Each rack of a two-axis loader is greased by a soft foam wheel that rolls along it. The wheel turns on a fixed, hollow axle, and this part holds the axle and brings it grease.
- Axle: 12.04 across, pressed in, square to the mounting plate. Its grease groove is 3 wide, centred 6 above the plate.
- The wheel's sleeve starts 12.2 above the plate.
- Grease comes by a 4 mm hose on an M6 fitting, from the side away from the fixing screws.
- One place has two M6 screws through the plate, 30 and 48 from the axle. The other has a single one at 48, in a slot.
- It is drawn out for service through a gap of 40.
- The wheel presses with a few newtons.
- 240 a year for both places.

One arm can serve both places if it has both threads, at 30 and 48 mm from the axle; the second place uses only the outer one. The loads are tiny, so the sizes come from the axle and the threads.

I take bright S235 flat bar, 20 x 12 mm. The 12 mm thickness leaves 0.2 mm under the wheel's sleeve and gives the axle a hole one diameter deep. The 20 mm width leaves 4 mm beside the axle and passes the service gap easily. The arm is 71 mm long: 16 mm in front of the axle and 55 mm behind.

A single M6 port runs from the nose straight into the axle's bore, 6 mm up, and meets the groove there. No other grease passage or plug is needed. The bar is sawn, reamed, tapped, tumbled and blackened, which adds almost nothing to the reamed bore.

CAD program (build123d, mm):

```python
"""Oiler arm."""

from functools import cache
from build123d import *

def grid(us, vs):
    return [(u, v) for u in us for v in vs]


BREAK = 0.5  # lead-in of bores and ends
AXLE_D = 12
GREASE_IN = 6
ARM_W, ARM_T, ARM_NOSE, ARM_TAIL, ARM_TAPS = 20, 12, 16, 55, grid([30, 48], [0])  # the arm that carries it
UP, DOWN = (Align.CENTER, Align.CENTER, Align.MIN), (Align.CENTER, Align.CENTER, Align.MAX)


def facing(way, at=0):
    """The face square to an axis, such as "-Y", that lies at that coordinate; with the place of a spot on it, given in the other two coordinates."""
    axis = "XYZ".index(way[1])
    normal = [(way[0] == "+") * 2 - 1 if k == axis else 0 for k in range(3)]
    return lambda spot: Location(Plane((*spot[:axis], at, *spot[axis:]), z_dir=normal))


def holes(face, spots, d, deep):
    with Locations(*map(face, spots)):
        Cylinder(d / 2, deep, align=DOWN, mode=Mode.SUBTRACT)


def lead_in(face, spots, d, size=BREAK):
    with Locations(*map(face, spots)):
        Cone(d / 2 - size, d / 2 + size, 2 * size, align=DOWN, mode=Mode.SUBTRACT)


@cache
def make_oiler_arm():
    """It lies on a plate at z = 0, with the axle at the origin and the threads for its screws toward +x, and takes grease in at its nose."""
    with BuildPart() as arm:
        with Locations(((ARM_TAIL - ARM_NOSE) / 2, 0, 0)):
            Box(ARM_NOSE + ARM_TAIL, ARM_W, ARM_T, align=UP)
        holes(facing("+Z", ARM_T), [(0, 0)], AXLE_D, ARM_T)
        lead_in(facing("+Z", ARM_T), [(0, 0)], AXLE_D)
        holes(facing("+Z", ARM_T), ARM_TAPS, 6, ARM_T)
        holes(facing("-X", -ARM_NOSE), [(0, GREASE_IN)], 6, ARM_NOSE)
    return arm.part


result = make_oiler_arm()
```
